A drawer needs an end stop under the cabinet's top board. When the drawer is fully open, an upright button on its back, 20 mm wide, runs forward into this part.

- Datum: underside of the top board, which is 19 mm thick and must not be pierced, and the drawer's centre line.
- The button's tip reaches to 2 mm below the board. It must be caught over a height of about 10 mm.
- The drawer's box passes 16 mm below the board and can rise 0.8 mm as it tips.
- With the button turned level, its top is 22 mm below the board and must pass freely.
- The stopping face is 321.5 mm in front of the board's rear edge, square to the travel.
- Load: a forward tug of 200 N.
- 400 a year.

Height decides this part. At 12 mm thick it catches 10 mm of the button, clears the drawer box by 4 mm and leaves 10 mm above the level button.

It is a plain block of planed beech, 90 x 45 x 12 mm, sawn to length and waxed. The 90 mm length gives the 20 mm button ample width to land on and leaves room for two screws 40 mm apart.

The tug acts about 7 mm below the board and tries to roll the block over its front edge. With the screws 22.5 mm behind that edge, they share 200 x 7 / 22.5 = 62 N of pull, plus 100 N each in shear. Two 3.5 x 25 screws do it, entering the board 13.5 mm, so they don't come through.

The holes are 4 mm, countersunk a little deeper than the heads so that nothing stands proud above the drawer. A drilling jig is enough.

The part in CadQuery (millimetres):

```python
"""Stop block, drawn upside down.

The countersunk face, z = 0, looks down at the drawer; the face at z = -12 lies against the top board.
"""

import cadquery as cq

RUNNER_HOLE = 4
RUNNER_HEAD = 7
RUNNER_SINK = 0.5
STOP_W, STOP_T, BLOCK_L = 45, 12, 90
BLOCK_HOLES = [(x, 0) for x in (-20, 20)]

block = (
    cq.Workplane("XY")
    .rect(BLOCK_L, STOP_W)
    .extrude(-STOP_T)
    .pushPoints(BLOCK_HOLES)
    .cskHole(RUNNER_HOLE, RUNNER_HEAD + 2 * RUNNER_SINK, 90)
)

result = block
```
